- Pivot and return spring in one, for the stylus lever of a roughness probe.
- Datum: top face of the lever z = 0, pivot x = 0 (mm).
- Lever: 1.2 wide, lying along x. The stylus is 42.7 ahead of the pivot.
- Above it, the probe's body has a slit 0.4 wide, from z 1.9 to 3.4, with its rear wall at x = 0.
- Other parts on the lever begin 8.1 either side of the pivot.
- Stylus force: 16 mN downwards, changing by less than 1 mN over ±0.08 at the stylus.
- The lever rocks from 0.31° down to 0.83° up at the stylus end.
- No play and no friction: the probe resolves hundredths of a micrometre.
- 1,500 a year.

Any pin in a hole has play, so the lever hangs on a bending strip. It is a small angle: a 2.5 mm foot soldered to the lever and an upright 3.4 mm high soldered into the slit. Phosphor bronze is springy and takes solder well. It is cut from strip and bent at 0.3 mm inside radius.

The strip is 0.1 mm thick and 2.4 mm wide, so EI is 110,000 x 2.4 x 0.1³ / 12 = 22 N mm². Formed 3.5° more open than it sits, over the 1.9 mm between lever and slit, it gives 0.71 N mm, which is 16.6 mN at the stylus. The last bit is trued on a gram gauge.

A movement of 0.08 mm at the stylus is only 0.11°, so the force changes by about 0.5 mN. At the upper stop the stress is about 220 MPa, well within hard strip.

The part in OpenSCAD (millimetres):

```openscad
// Pivot spring. Formed 3.5 degrees more open than it sits, and trued on a gram gauge to 16 mN at the stylus.

$fn = 96;

TRUNK_Z = 5.4;
LEVER = 1.2;
LEVER_Z = 2.9;
PIVOT_T = 0.1;
PIVOT_R = 0.3;
PIVOT_W = 2.4;
PIVOT_L = 2.5;
PIVOT_SLIT = [0.4, 1.5];
LEVER_TOP = LEVER_Z + LEVER / 2;
PIVOT_H = TRUNK_Z + PIVOT_SLIT[1] - LEVER_TOP;

// Points of an arc about c, from angle a to angle b.
function arc(c, r, a, b, n = $fn / 4) =
    [for (i = [0:n]) c + r * [cos(a + (b - a) * i / n), sin(a + (b - a) * i / n)]];

// An angle of strip: its foot runs to -x on z = 0, the back of its upright lies on x = 0.
module bent(t, r, foot, height, width) {
    c = [-(r + t), r + t];
    rotate([90, 0, 0])
        linear_extrude(width, center = true)
            polygon(concat(
                [[-foot, 0]],
                arc(c, r + t, -90, 0),
                [[0, height], [-t, height]],
                arc(c, r, 0, -90),
                [[-foot, t]]
            ));
}

bent(PIVOT_T, PIVOT_R, PIVOT_L, PIVOT_H, PIVOT_W);
```
